A worm wheel drives a feed shaft through a cone clutch, and must turn freely on the shaft when the clutch is open. The hub joins wheel and clutch. Distances run from its end face, which bears on a thrust ring.

- Shaft: 27.95 mm in diameter, with a shoulder at 21.1 that limits the hub's end play.
- Worm wheel: bore 48, from 5 to 27, with a 6 mm keyway; it must not creep along the hub.
- Steel clutch cone: 10 degrees to the axis, 63 across at 32, widening to 48. Its 40 mm boss reaches back to 22. It needs 1 mm of travel for wear.
- A spring presses the cone in with 525 N; it slips at 12 N m.
- Chamber: 84 mm across, filled with fluid grease.
- Needed: 40 a year.

The hub is a plain bearing on the shaft and a friction face against a steel cone at once. Phosphor bronze does both in grease without seizing. I turn it, with bore and cone in one chucking so that they run true to each other.

The 28 mm bore is 21 mm long, which leaves 0.1 mm of end play at the shaft's shoulder. Behind it a 42 mm recess clears the cone's boss. The conical seat starts 1 mm before the cone's small end, so the cone can follow its wear. The bell round it is 74 mm across and still 2.5 mm thick near the mouth.

The wheel is pressed on a 48 mm seat against the bell's shoulder and kept there by a circlip. A 14 mm key carries the torque. It ends 1 mm short of the recess, because beyond that only 3 mm of wall is left under the wheel.

The part in OpenSCAD (millimetres):

```openscad
// Wheel hub; z runs along the shaft, and the end face from which the brief measures is at z = 102.

$fn = 96;

LEAD_IN = 0.5;
PRESS = 0.04;

WORM_U = 118;
WHEEL_HALF = 11;
WHEEL_BORE = 48;
HUB_U = 102;
HUB_STEP_U = 123;
HUB_BORE = 28;
HUB_RECESS = 42;
BELL_D = 74;
CONE_U = 134;
CONE_END = 150;
CONE_D = 63;
CONE_ANGLE = 10;
CLUTCH_WEAR = 1;

// DIN 6885 A 6x6x14
WHEEL_KEY_U = 115;
WHEEL_KEY_L = 14;

// DIN 471 48 keeps the wheel against the hub's shoulder
WHEEL_CLIP_U = WORM_U - WHEEL_HALF;
WHEEL_CLIP_T = 1.75;
WHEEL_CLIP_GROOVE = 45.5;

function cone_r(u) = CONE_D / 2 + (u - CONE_U) * tan(CONE_ANGLE);

KEY_W = 6;
KEY_DEPTH = 3.5;
BORE_CHAMFER = 0.3;

seat_r = (WHEEL_BORE + PRESS) / 2;
bell_r = BELL_D / 2;
bore_r = HUB_BORE / 2;
recess_r = HUB_RECESS / 2;
shoulder_u = WORM_U + WHEEL_HALF;
recess_end = CONE_U - CLUTCH_WEAR;
hub_end = CONE_END + 1;

// Contours as (radius, z)
HUB_OUTSIDE = [
    [seat_r - LEAD_IN, HUB_U],
    [seat_r, HUB_U + LEAD_IN],
    [seat_r, shoulder_u],
    [bell_r - LEAD_IN, shoulder_u],
    [bell_r, shoulder_u + LEAD_IN],
    [bell_r, hub_end - LEAD_IN],
    [bell_r - LEAD_IN, hub_end]
];

// From the open end of the cone back to the end face
HUB_INSIDE = [
    [cone_r(hub_end), hub_end],
    [cone_r(recess_end), recess_end],
    [recess_r + BORE_CHAMFER, recess_end],
    [recess_r, recess_end - BORE_CHAMFER],
    [recess_r, HUB_STEP_U],
    [bore_r + BORE_CHAMFER, HUB_STEP_U],
    [bore_r, HUB_STEP_U - BORE_CHAMFER],
    [bore_r, HUB_U + BORE_CHAMFER],
    [bore_r + BORE_CHAMFER, HUB_U]
];

module slot(length, width) {
    hull()
        for (side = [-1, 1])
            translate([side * (length - width) / 2, 0])
                circle(d = width);
}

// Groove between two diameters, from z upward
module ring_groove(z, width, d0, d1) {
    rotate_extrude()
        translate([d0 / 2, z])
            square([(d1 - d0) / 2, width]);
}

// The slot's length runs along the shaft
module keyway() {
    translate([WHEEL_BORE / 2 - KEY_DEPTH, 0, WHEEL_KEY_U])
        rotate([0, 90, 0])
            linear_extrude(height = KEY_W)
                slot(WHEEL_KEY_L, KEY_W);
}

module hub() {
    difference() {
        rotate_extrude()
            polygon(concat(HUB_OUTSIDE, HUB_INSIDE));
        ring_groove(WHEEL_CLIP_U - WHEEL_CLIP_T - 0.1, WHEEL_CLIP_T + 0.1,
                    WHEEL_CLIP_GROOVE, WHEEL_BORE + 1);
        keyway();
    }
}

hub();
```
